- Straight middle of a robot's forearm, joining an elbow end piece to a wrist end piece.
- Datum: the elbow piece's shoulder. The wrist piece's shoulder is 306 mm from it, on the same axis.
- Each end piece has a plain spigot, 46.7 mm in diameter and 25 mm long, pointing inward from its shoulder. The shoulders are 52 mm across.
- Peak moment is 110 N m, in any direction. Low weight and little bending matter, since the tool hangs beyond.
- Electric leads lie loose inside, and hoses are strapped round the outside.
- Indoors, with paint mist and wet wiping.
- 300 a year.

A straight part with the same section all along is cheapest to take from drawn tube, so the only work is cutting to 306 mm, facing, chamfering the bore's ends and painting the outside. The bore stays bare for the glue. 6061-T6 is light and bonds well.

The bore is 47 mm, which leaves a 0.15 mm glue line round each spigot. Glue needs no holes in a thin wall, and both bores are chamfered 0.5 mm so that the edge doesn't scrape it off.

Stiffness sets the wall. At 2.5 mm the tube is 52 mm outside, flush with the shoulders. Its section modulus is 4,590 mm³, so 110 N m gives 24 MPa, and the ends tilt by 110,000 x 306 / (69,000 x 119,400) = 4.1 mrad. A 1.5 mm wall would be strong enough at 41 MPa, but would tilt 7.3 mrad. The tube weighs 0.32 kg.

The part in FreeCAD (millimetres):

```python
"""Forearm tube."""

import FreeCAD as App
import Part
from FreeCAD import Vector

# axis to the branch's band
MEDIUM_BRANCH_X = 52.5
SMALL_BRANCH_X = 39.5
LEAD_IN = 0.5
FOREARM = 490
FORE_R, FORE_WALL = 26, 2.5
FORE_NECK = 44
WRIST_NECK = 48
FORE_TUBE = FOREARM - MEDIUM_BRANCH_X - SMALL_BRANCH_X - FORE_NECK - WRIST_NECK

bore_r = FORE_R - FORE_WALL
part = Part.makeCylinder(FORE_R, FORE_TUBE).cut(Part.makeCylinder(bore_r, FORE_TUBE))
bore_rims = [e for e in part.Edges if isinstance(e.Curve, Part.Circle) and abs(e.Curve.Radius - bore_r) < 1e-6]
part = part.makeChamfer(LEAD_IN, bore_rims)

result = part
Part.show(result)
```
